Above the roof of a withdrawable circuit breaker the cubicle's front opening must be closed, so that nobody can reach past the breaker to live parts. Measured from the breaker's centre line and the roof's top face, the closure has to reach 140 to 160 mm up. At each side it goes behind a 2 mm side shield whose inner edge is 281 mm and outer edge 319 mm from the centre; M6 bolts join them at x ±300, 18 and 132 mm up. The roof offers M5 threads at x 0 and ±200, 21 mm behind the shields' rear face. A peg with an M6 stud, for parking a control plug of 0.5 kg, sits at x −30, 58 mm up. Indoors; 1,500 a year.

The load is little more than a hand leaning on a wide, thin panel, so stiffness decides the shape. I fold 2 mm DC01 into a channel 630 mm wide and 148 mm high, with both flanges turned back 37 mm. The lower flange lies on the roof and takes the three M5 bolts through 5.5 mm holes. The upper one stiffens the free edge, and its corners are rounded to 5 mm because hands pass there.

At 315 mm from the centre the ends reach 34 mm behind the side shields, enough to take the M6 bolts and leave no gap beside the panel. At its foot a slot 15 mm wide and 6 mm high stays open at each side, between the roof flange's bend and the shield: it keeps out a 12 mm finger, but not a wire or a thin screwdriver. The M6 bolts and the peg get 6.6 mm holes. The roof flange is cut back at both ends, to 498 mm at its edge. Laser and press brake need no tool of its own, and powder coating suits an indoor front. But the plate is metal within reach, in front of live parts, and must be earthed, while powder insulates: a 12 mm circle round each M5 hole stays bare on the flange's upper face, and the roof's threads stay free of paint, so that the three bolts earth it.

The model, in build123d:

```python
"""Top plate.

x = 0 is the breaker's centre line, z = 489 the roof's top face, y = 247 the side shields' rear face; the operator stands at +y.
"""

from math import atan2, cos, degrees, radians, sin
from build123d import *

def polar(centre, radius, angle):
    return centre[0] + radius * cos(radians(angle)), centre[1] + radius * sin(radians(angle))


def heading(start, end):
    return degrees(atan2(end[1] - start[1], end[0] - start[0]))


SIDES = (1, -1)
CLEAR = {3: 3.4, 4: 4.5, 5: 5.5, 6: 6.6, 8: 9, 10: 11, 12: 13, 16: 17}
THROUGH = 800
ROOF_Z = 489
SHIELD_T = 2
SHIELD_Y = 247
SHIELD_Z = 637
WING_HEAD = (281, 491)
TOP_PLATE_X, TOP_FLANGE_Y, TOP_FLANGE_R, ROOF_FLANGE_X = 315, 210, 5, (249, 266)  # roof flange: at its edge and at its bend
SHIELD_BOLTS = [(s * 300, z) for s in SIDES for z in (507, 621)]
ROOF_BOLTS = [(x, 226) for x in (-200, 0, 200)]
PEG = (-30, 547)


def side(x):
    """The plane across x; it is drawn on in (y, z) and faces +x."""
    return Plane.YZ.offset(x)


def front(y):
    """The plane across y; it is drawn on in (x, z) and faces -y."""
    return Plane.XZ.offset(-y)


def level(z):
    return Plane.XY.offset(z)


def outline(corners):
    """A face through corners (u, v) or (u, v, radius)."""
    with BuildSketch() as sketch:
        with BuildLine():
            Polyline(*[c[:2] for c in corners], close=True)
        make_face()
        for u, v, radius in (c for c in corners if len(c) == 3):
            fillet(sketch.vertices().sort_by_distance((u, v, 0))[0], radius)
    return sketch.face()


def sheet_faces(line, thickness, radius):
    """Corners of both faces of a bent sheet whose metal lies to the left of the line."""
    ways = [heading(a, b) for a, b in zip(line, line[1:])]
    near, far = [line[0]], [polar(line[0], thickness, ways[0] + 90)]
    for corner, before, after in zip(line[1:], ways, ways[1:]):
        turn = (after - before + 180) % 360 - 180
        near.append((*corner, radius + thickness * (turn > 0)))
        far.append((*polar(corner, thickness / cos(radians(turn / 2)), before + turn / 2 + 90), radius + thickness * (turn < 0)))
    return near + [line[-1]], far + [polar(line[-1], thickness, ways[-1] + 90)]


def folded(line, thickness, radius=None):
    """The section of a bent sheet; the inside radius is one thickness unless given."""
    near, far = sheet_faces(line, thickness, radius or thickness)
    return outline(near + far[::-1])


def prism(face, plane, length, mode=Mode.ADD):
    extrude(plane * face, amount=length, dir=plane.z_dir, mode=mode)


def rounds(plane, spots, diameter, length, mode=Mode.ADD):
    """Cylinders that stand on a plane; a negative length goes behind it."""
    with BuildSketch(plane) as sketch:
        with Locations(*spots):
            Circle(diameter / 2)
    extrude(sketch.sketch, amount=length, dir=plane.z_dir, mode=mode)


def holes(plane, spots, diameter, depth=None):
    """Holes from a plane along its normal, or right through."""
    rounds(plane if depth else plane.offset(-THROUGH), spots, diameter, depth or 2 * THROUGH, Mode.SUBTRACT)


def block(xs, ys, zs, mode=Mode.ADD):
    with Locations((sum(xs) / 2, sum(ys) / 2, sum(zs) / 2)):
        Box(*(abs(b - a) for a, b in (xs, ys, zs)), mode=mode)


line = [(TOP_FLANGE_Y, ROOF_Z), (SHIELD_Y, ROOF_Z), (SHIELD_Y, SHIELD_Z), (TOP_FLANGE_Y, SHIELD_Z)]
(tip, root), bend = ROOF_FLANGE_X, 2 * SHIELD_T
offcut = [(tip, TOP_FLANGE_Y), (TOP_PLATE_X, TOP_FLANGE_Y), (TOP_PLATE_X, SHIELD_Y), (root, SHIELD_Y), (root, SHIELD_Y - bend)]
with BuildPart() as part:
    prism(folded(line, SHIELD_T), side(-TOP_PLATE_X), 2 * TOP_PLATE_X)
    fillet(part.edges().filter_by(Axis.Z).group_by(Axis.Z)[-1], TOP_FLANGE_R)
    for s in SIDES:
        prism(outline([(s * x, y) for x, y in offcut]), level(ROOF_Z), bend, Mode.SUBTRACT)
        block((s * root, s * WING_HEAD[0]), (TOP_FLANGE_Y, SHIELD_Y), (ROOF_Z, ROOF_Z + bend + SHIELD_T), Mode.SUBTRACT)
    holes(front(SHIELD_Y), [*SHIELD_BOLTS, PEG], CLEAR[6], SHIELD_T)
    holes(level(ROOF_Z), ROOF_BOLTS, CLEAR[5], SHIELD_T)

result = part.part
```
